A robot's wiring rises through the middle of its lowest joint, and a tube must keep it apart from the grease and gears. The tube stands still while the joint turns round it. Datum: the reducer output's lower face, heights upward.
- The output, which also stands still, has a 51 mm bore from 0 to 56, with a chamfer and an O-ring at its lower mouth.
- Above it a gear with a 53 mm bore turns round the tube.
- A lip seal for a 50 mm shaft runs on the tube between 112 and 120, at up to 110°/s, in grease.
- A cable gland comes down to 131.
- Below the datum, the base has a 62 mm hole, 25 deep.
- The wires lie loose and twist 155° each way. They need a bore of at least 40 and no sharp edges.
- 800 a year.

The lip seal decides this part: it needs a hard, smooth 50 mm track that reaches it unscratched. So the tube is C45, turned from tube stock, hardened and ground.

It goes in from below and is pressed into the 51 mm bore. The press seat is 51.04 mm over 24 mm of length, and the rest is 50. That 1 mm step lets the track pass right through the output without touching it. A 58 mm collar stops the tube at the datum and shuts in the O-ring. The collar is 20 long and has 2 mm of air all round in the base's hole.

Above the output the tube clears the turning gear by 1.5 mm. It ends at 128, 3 mm short of the gland, and its last 5 mm taper so that the seal's lip slides on.

The bore is 44, which leaves a 3 mm wall and gives the wires more than the 40 asked for. It flares at the bottom and is chamfered at the top, where the wires would rub.

CAD program (build123d, mm):

```python
"""J1 cable tube."""

import math
from collections import namedtuple
from build123d import *

Cycloid = namedtuple("Cycloid", "d flange body body_h out out_h spigot spigot_h bore")
RV1 = Cycloid(250, 50, 206, 58, 160, 64, 190, 7, 50)
TUBE_STEP, TUBE_TIGHT, TUBE_SEAT, TUBE_COLLAR, TUBE_COLLAR_L, TUBE_LEAD = 1, 0.04, 24, 8, 20, 5
J1_TUBE = (RV1.bore, 44, 128)  # outside, bore, length


def outline(corners):
    """A face from corners (x, y) or (x, y, radius), anticlockwise."""
    points, edges, ends = [Vector(c[0], c[1]) for c in corners], [], []
    for k, (p, c) in enumerate(zip(points, corners)):
        a, b = (points[k - 1] - p).normalized(), (points[(k + 1) % len(points)] - p).normalized()
        r, half = c[2] if len(c) > 2 else 0, math.radians(a.get_angle(b)) / 2
        ends.append((p + a * (r / math.tan(half)), p + (a + b).normalized() * (r / math.sin(half) - r), p + b * (r / math.tan(half))) if r else (p,))
    for k, end in enumerate(ends):
        if len(end) > 1:
            edges.append(Edge.make_three_point_arc(*end))
        edges.append(Edge.make_line(end[-1], ends[(k + 1) % len(ends)][0]))
    return Face(Wire(edges))


def revolved(profile, plane=Plane.XY, mode=Mode.ADD):
    """Corners (radius, height) turned about the plane's normal."""
    revolve(plane.location * Plane.XZ.location * outline(profile), Axis(plane.origin, plane.z_dir), mode=mode)


def tube_profile(d, bore, length):
    """From the collar's end along the outside, and back through the bore."""
    track, seat, collar, inner, end = d / 2, (d + TUBE_STEP + TUBE_TIGHT) / 2, (d + TUBE_COLLAR) / 2, bore / 2, -TUBE_COLLAR_L
    return ((inner + 3, end), (collar - 1, end), (collar, end + 1), (collar, 0), (seat, 0), (seat, TUBE_SEAT), (track, TUBE_SEAT + 2),
            (track, length - TUBE_LEAD), (inner + 1.1, length), (inner + 0.6, length), (inner, length - 2), (inner, end + 6))


sizes = J1_TUBE

with BuildPart() as tube:
    revolved(tube_profile(*sizes))

result = tube.part
```
